Please design the right-hand wall of an osmometer's cold stage. It ties heat sink, lift frame, deck and floor together and keeps the lift over the sample well.

Datum: x rearward from the well's axis, y from its mid-plane, z above the bench. Floor top z 34; deck underside z 212.

- Heat sink, end face y -50.5: M4 threads x 19, z 90 and 184; 3 mm dowels x 19, z 100 and 192.
- Lift frame, same face: M4 threads x 85, z 173 and 201; dowels at x 77.5, z 171.5 and x 92.5, z 202.
- Floor: M4 screws from below, x -33 and 90, y -62.5.
- Deck: M3 screws from above, x -33 and 60, y -40.5.
- Two sensors inside: M3 screws x 78.5 and 97.5, at z 60 and 162.
- Wiring: snap bushing for a 22 mm hole, x -22, z 80.
- Head cable: tied at x 112, y -15, z 118.

It carries half of 2 kg. 800 a year.

The load is small; what matters is that the dowels repeat. I use 2 mm 5052 aluminium, laser cut and bent. The foot turns outward and the top inward, each 20 mm wide, which puts a flange at each row of screws. Self-clinching nuts take the screws from floor and deck and those of the sensors.

For each of the two bodies the upper dowel hole is reamed to 3.02 mm in a jig after bending. The lower one is a slot 3.1 mm wide that points at the upper hole. The upper dowel fixes the place and the lower one only the angle, so small errors in their distance can't jam the parts. The M4 holes are 4.5 mm, so the screws clamp without locating.

The head's cable needs a hold about 36 mm inboard of the wall. A tab 20 mm high bends off the rear edge and reaches in behind the lift, with two slots for a cable tie.

CAD program (CadQuery, mm):

```python
"""Right cheek."""

from math import atan2, degrees, sqrt
import cadquery as cq

X, Y, Z = cq.Vector(1, 0, 0), cq.Vector(0, 1, 0), cq.Vector(0, 0, 1)
CLEAR = {3: 3.4, 4: 4.5, 5: 5.5}
CLINCH = {3: 4.2, 4: 5.4}


def pair(half):
    return -half, half


SHEET, BEND_R, FLANGE, FLANGE_HOLE = 2, 2, 20, 12
BEND = SHEET + BEND_R
FOOT_H = 32
FLOOR = FOOT_H + SHEET
DECK_Z = 212
BLOCK_T = 20
PELTIER_T = 4
FINS = 26
FIN_T = 1
FIN_PITCH = 4
SINK_BASE = 10
SINK_Z = 78
SINK_X, STAGE_HALF = BLOCK_T / 2 + PELTIER_T, ((FINS - 1) * FIN_PITCH + FIN_T) / 2
SINK_SCREWS = (12, 106)
SINK_PINS = (22, 114)
DOWEL_D = 3
DOWEL_FIT = 0.02
DOWEL_SLOT = 3.1
CHEEK_ENDS = (-45, 103)
CHEEK_SCREWS = [(x, -(STAGE_HALF + SHEET - FLANGE_HOLE)) for x in (-33, 60)]
CHEEK_FEET = [(x, -(STAGE_HALF + FLANGE_HOLE)) for x in (-33, 90)]
WIRE_HOLE, WIRE_HOLE_D, TAB_X, TAB_Z, TAB_W = (-22, 80), 22, 111, 118, 20
COLUMN_X = 85
COLUMN_YS = pair(15)
STROKE = 102
FRAME_Z = 167
BAR_T = 8
BAR_Z = FRAME_Z - STROKE - BAR_T
FRAME_SCREWS = (6, 34)
FRAME_PINS = [(-7.5, 4.5), (7.5, 35)]
TONGUE_X = 3
TONGUE_H = 6
SENSOR_ZS, SENSOR_EARS = [BAR_Z + TONGUE_H / 2 + z for z in (0, STROKE)], pair(9.5)
SENSOR_SCREWS = [(COLUMN_X + TONGUE_X + x, z) for z in SENSOR_ZS for x in SENSOR_EARS]


def flange(corner, inward, up, length, height, t=SHEET, r=BEND_R):
    """A square bend and its leg; corner is the middle of the line in which the outer faces would meet."""
    c = r + t
    outer, inner = c - c * sqrt(0.5), c - r * sqrt(0.5)
    return (
        cq.Workplane(cq.Plane(origin=corner, xDir=inward, normal=inward.cross(up)))
        .moveTo(0, height)
        .lineTo(0, c)
        .threePointArc((outer, outer), (c, 0))
        .lineTo(c, t)
        .threePointArc((inner, inner), (t, c))
        .lineTo(t, height)
        .close()
        .extrude(length / 2, both=True)
    )


STAGE_SCREWS = [(SINK_X + SINK_BASE / 2, SINK_Z + z) for z in SINK_SCREWS] + [(COLUMN_X, FRAME_Z + z) for z in FRAME_SCREWS]
STAGE_PINS = [(SINK_X + SINK_BASE / 2, SINK_Z + z) for z in SINK_PINS] + [(COLUMN_X + x, FRAME_Z + z) for x, z in FRAME_PINS]

web = (-STAGE_HALF, -(STAGE_HALF + SHEET))
length = CHEEK_ENDS[1] - CHEEK_ENDS[0]
middle = sum(CHEEK_ENDS) / 2


def web_plane():
    """The inner face of the web, looking outward."""
    return cq.Workplane("XZ", origin=(0, web[0], 0))


def web_holes(places, d):
    return web_plane().pushPoints(places).circle(d / 2).extrude(SHEET)


cheek = (
    cq.Workplane("XY", origin=(CHEEK_ENDS[0], web[1], FLOOR + BEND))
    .box(length, SHEET, DECK_Z - FLOOR - 2 * BEND, centered=False)
    .union(flange((middle, web[0], FLOOR), Z, -Y, length, FLANGE))
    .union(flange((middle, web[1], DECK_Z), -Z, Y, length, FLANGE))
)

feet = cq.Workplane("XY", origin=(0, 0, FLOOR)).pushPoints(CHEEK_FEET).circle(CLINCH[4] / 2).extrude(SHEET)
deck = cq.Workplane("XY", origin=(0, 0, DECK_Z)).pushPoints(CHEEK_SCREWS).circle(CLINCH[3] / 2).extrude(-SHEET)
cheek = cheek.cut(feet).cut(deck).cut(web_holes(STAGE_SCREWS, CLEAR[4]))

# the upper dowels of heat sink and lift frame set the head over the well
cheek = cheek.cut(web_holes(STAGE_PINS[1::2], DOWEL_D + DOWEL_FIT))

# each lower dowel has a slot that points at the upper one
for low, high in zip(STAGE_PINS[::2], STAGE_PINS[1::2]):
    angle = degrees(atan2(high[1] - low[1], high[0] - low[0]))
    cheek = cheek.cut(web_plane().center(*low).slot2D(5, DOWEL_SLOT, angle).extrude(SHEET))

cheek = cheek.cut(web_holes([WIRE_HOLE], WIRE_HOLE_D)).cut(web_holes(SENSOR_SCREWS, CLINCH[3]))

# the head's cable is tied to this tab
tab = (
    cq.Workplane("XY", origin=(CHEEK_ENDS[1], web[1], TAB_Z - TAB_W / 2))
    .box(TAB_X - BEND - CHEEK_ENDS[1], SHEET, TAB_W, centered=False)
    .union(flange((TAB_X, web[1], TAB_Z), -X, Y, TAB_W, 47))
)
tie_slots = (
    cq.Workplane("YZ", origin=(TAB_X - SHEET, 0, 0))
    .pushPoints([(COLUMN_YS[0] + y, TAB_Z) for y in pair(3.5)])
    .rect(2.5, 5)
    .extrude(SHEET)
)

result = cheek.union(tab).cut(tie_slots)
```
